Needed: the piece that holds a welding torch beside the end of a robot's handle. Datum: centre of the handle's end disc, z outward.

- Disc, 72 mm across: M4 threads 10 mm deep at (0, ±18) and (±7, 0); 4 mm dowels at (0, −9) and (0, 29), 4 mm proud.
- Torch axis: through y = 125, z = 105, in the plane x = 0, leaning 5° toward the z axis as it goes outward.
- Torch clamp, 32 mm long, its middle at that point of the axis, on a 2 mm insulating plate whose underside lies parallel to the torch, 36 mm from its axis. The plate is 36 mm wide.
- Two M5 screws, 8 mm either side of the clamp's middle, in bushes 7.8 mm across. Each is 13.7 mm long under its flange and must end inside the plate.
- Two 5 × 16 mm ceramic pins, half their length in this part, at (−8, −11) and (8, 11) across and along the torch.
- Load: 49 N at the torch, any direction; little movement.

Stiffness decides here, since any bending moves the weld. The piece is an angle, 26 mm wide, milled from 6061 and anodised: a heel on the disc and a leg parallel to the torch. Its outline is straight, so most of it is cut from one side.

The bush fixes the leg at about 12 mm: 13.7 mm then reaches 1.7 mm into the 2 mm plate. The heel is 17 mm thick, with the M4 heads sunk 5 mm.

Under 49 N across the leg, the leg bends 49×88³ / (3×69 000×3744) = 0.04 mm, and the heel's overhang adds about 0.03 mm. The stress at the leg's root is only 7 MPa. A 6 mm radius fills the inner corner.

At 26 mm the bracket is narrower than the 36 mm plate, so the insulation stands out 5 mm on each side. Dowel holes at both faces bring the torch back to its place after removal.

The model, in CadQuery:

```python
"""Torch bracket. Here z = 0 lies 203 mm behind the outer face of the handle's end disc, which is the brief's datum."""

import math
import cadquery as cq

HANDLE_L = 187
DISC_T = 16
BRACKET_W, BRACKET_T, BRACKET_HEEL, BRACKET_LEG, BRACKET_SCREWS = 26, 17, -24, 12, ((0, 18), (0, -18), (-7, 0), (7, 0))
TORCH_Y, TORCH_Z, TORCH_TILT = 125, 308, 5
CLAMP_L = 32
INSULATOR_T = 2
CLAMP_SCREW_Z = 8
SADDLE_H = 34
BUSH_D = 8
BRACKET_DOWELS = (-9, 29)
SADDLE_DOWELS = ((-8, -11), (8, 11))
CERAMIC_D = 5
CERAMIC_L = 16
GLUE = 0.04
PIN_D = 4
CLEARANCE = {2: 2.4, 2.5: 2.9, 3: 3.4, 4: 4.5, 5: 5.5, 6: 6.6, 8: 9}
SINK_D = {2: 4.3, 3: 6, 4: 8, 5: 10, 6: 11}
TORCH = cq.Location((0, TORCH_Y, TORCH_Z), (1, 0, 0), TORCH_TILT)


def bracket_outline():
    """(y, z) corners of the bracket, anticlockwise; the fourth is the inner one."""
    rear, tilt = HANDLE_L + DISC_T, math.radians(TORCH_TILT)
    leg = lambda below, z: (TORCH_Y - below / math.cos(tilt) - (z - TORCH_Z) * math.tan(tilt), z)
    tip = lambda below: (TORCH * cq.Location((0, -below, CLAMP_L / 2))).toTuple()[0][1:]
    top = SADDLE_H + INSULATOR_T
    return [leg(top, rear), tip(top), tip(top + BRACKET_LEG), leg(top + BRACKET_LEG, rear + BRACKET_T), (BRACKET_HEEL, rear + BRACKET_T), (BRACKET_HEEL, rear)]


outline = bracket_outline()
heel, face = HANDLE_L + DISC_T, -SADDLE_H - INSULATOR_T

heel_rear = cq.Workplane("XY", origin=(0, 0, heel))
heel_front = cq.Workplane("XY", origin=(0, 0, heel + BRACKET_T))
# Normal to the torch, facing the saddle; local y runs backwards along the torch
saddle_face = cq.Workplane(cq.Plane(TORCH * cq.Location((0, face, 0), (1, 0, 0), -90)))

bracket = (
    cq.Workplane("YZ")
    .polyline(outline)
    .close()
    .extrude(BRACKET_W / 2, both=True)
    .edges(cq.selectors.NearestToPointSelector((0, *outline[3])))
    .fillet(6)
)

# Screws into the handle
bracket = (
    bracket.copyWorkplane(heel_front)
    .pushPoints(BRACKET_SCREWS)
    .cboreHole(CLEARANCE[4], SINK_D[4], 5)
)

# Bushes and ceramic dowels of the saddle
bracket = (
    bracket.copyWorkplane(saddle_face)
    .pushPoints([(0, -CLAMP_SCREW_Z), (0, CLAMP_SCREW_Z)])
    .hole(BUSH_D)
    .copyWorkplane(saddle_face)
    .pushPoints([(x, -z) for x, z in SADDLE_DOWELS])
    .hole(CERAMIC_D + GLUE / 2, CERAMIC_L / 2)
)

# Dowel pins in the heel
bracket = (
    bracket.copyWorkplane(heel_rear)
    .pushPoints([(0, y) for y in BRACKET_DOWELS])
    .circle((PIN_D + 0.02) / 2)
    .cutBlind(5)
)

result = bracket
```
